Design the bearing for the ends of a hand-cranked lead screw, two in each of 10,000 engine levelers a year. It is gripped in a steel strap's loop, 18 mm inside and 26 mm wide, and the screw's 11.9 mm steel journal turns in it, greased, with up to 0.8 kN across it. A steel rim, 17 mm inside and at least 22 mm outside, turns against its outer end and pushes it toward the strap with 4.2 kN, or 8 kN when the crank is forced against a stop. That rim's friction also has to help stop the screw from running back.

Journal and thrust both run steel against this part, slowly and with grease that may be old, so I turn it from phosphor bronze bar, which runs on soft steel without seizing.

The flange is 22 mm across and 2 mm thick, and it rests on the strap's edge, so thrust never depends on the loop's grip. The steel rim bears on it from 17 to 22 mm, an area of 153 mm²: 27 MPa while cranking and 52 MPa against a stop. The mean friction radius of 9.75 mm is what helps to hold the screw.

The barrel is 18 mm outside and 12 mm long, under half the strap's width. With 0.8 kN across a bore 12 mm wide and 14 mm long that is 5 MPa, so more length would only cost bronze. The bore is 0.1 mm wider than the journal, for grease. A 0.5 mm chamfer leads the barrel into the loop.

The part in CadQuery (millimetres):

```python
"""Bearing bush. Its flange stands on z = 0, the strap's edge."""

import cadquery as cq

CHAMFER = 0.5
BORE = 12
FLANGE_D, FLANGE_T = 22, 2
BUSH_D, BUSH_L = 18, 12

bush = (
    cq.Workplane("XY")
    .circle(BUSH_D / 2)
    .extrude(-BUSH_L)
    .faces("<Z")
    .edges()
    .chamfer(CHAMFER)
    .faces(">Z")
    .workplane()
    .circle(FLANGE_D / 2)
    .extrude(FLANGE_T)
    .faces(">Z")
    .workplane()
    .hole(BORE)
)

result = bush
```
